Where a robot joint turns, a ring-shaped gap has to be kept free of dust and splashes.

- Fixed side: a cylindrical seat, 112 mm in diameter and 11 mm long, which ends at the gap. At its far end stands a shoulder, 115 mm in diameter. Twelve countersunk screws in the seat must be covered, yet stay within a fitter's reach.
- Turning side: a flat housing end, 116 mm across, 1 mm beyond the end of the seat.
- A loose PTFE ring, 0.8 mm thick, 109.2 mm inside and 117.4 mm outside, lies in the gap. This part has to press it on the housing and hold it still, so that only PTFE slides.
- Over all tolerances, its own included, this part may stand 0.5 mm nearer to the ring or farther from it.
- Motion: a full turn each way at up to 180°/s.
- Indoors, up to 40 °C, IP54.
- 12,000 a year.

One piece of rubber can do both jobs: a band over the screws, and a lip that pushes the PTFE ring. NBR stretches over the seat, so the band is held without fasteners and peels off for repairs.

Unstretched, its bore is 111.2 mm on a 112 mm seat. The body is 3.4 mm thick and starts at the seat's far end, against the shoulder, which takes the lip's thrust.

The lip is 2 mm high and leans outward by 33°, like a V-ring's. Measured radially, it thins from 1.15 mm at the root to 0.8 mm at the tip, so it bends rather than being crushed. Unbent, it reaches 0.95 mm past the seat's end, while the ring starts at 0.2 mm. That bends it by 0.75 mm, and by 0.25 to 1.25 mm over all tolerances. A plain flat edge would have to be squeezed by as much, with far more drag.

The mould parts at the foot of the lip.

The model, in CadQuery:

```python
"""Large band."""

import math
import cadquery as cq

SEAM_GAP = 1
BAND = 118
SEAT = 112
DEPTH = 11
BAND_GRIP = 0.4
SLIDE_RING = 0.8

# V lip of a turning seam: the PTFE ring bends it by 0.25 to 1.25 over all tolerances
LIP_HEIGHT = 2
LIP_ROOT = 1.15
LIP_TIP = 0.8
LIP_LEAN = 33
LIP_BEND = 0.75


def lean(height, angle):
    return height * math.tan(math.radians(angle))


LIP_CREST = SEAM_GAP - SLIDE_RING + LIP_BEND
LIP_FOOT = LIP_CREST - LIP_HEIGHT

# With a lip that leans outward like a V-ring's, for a turning seam. It is drawn unbent.
grip = SEAT / 2 - BAND_GRIP
tip = grip + lean(LIP_HEIGHT, LIP_LEAN)
section = [
    (grip, -DEPTH),
    (BAND / 2, -DEPTH),
    (BAND / 2, LIP_FOOT),
    (grip + LIP_ROOT, LIP_FOOT),
    (tip + LIP_TIP, LIP_CREST),
    (tip, LIP_CREST),
    (grip, LIP_FOOT),
]

result = (
    cq.Workplane("XZ")
    .polyline(section)
    .close()
    .revolve(360, (0, 0, 0), (0, 1, 0))
    # root of the lip
    .edges("%CIRCLE")
    .edges(cq.selectors.RadiusNthSelector(1))
    .fillet(0.2)
    # outer rims of the band
    .edges("%CIRCLE")
    .edges(cq.selectors.RadiusNthSelector(-1))
    .fillet(0.5)
)
```
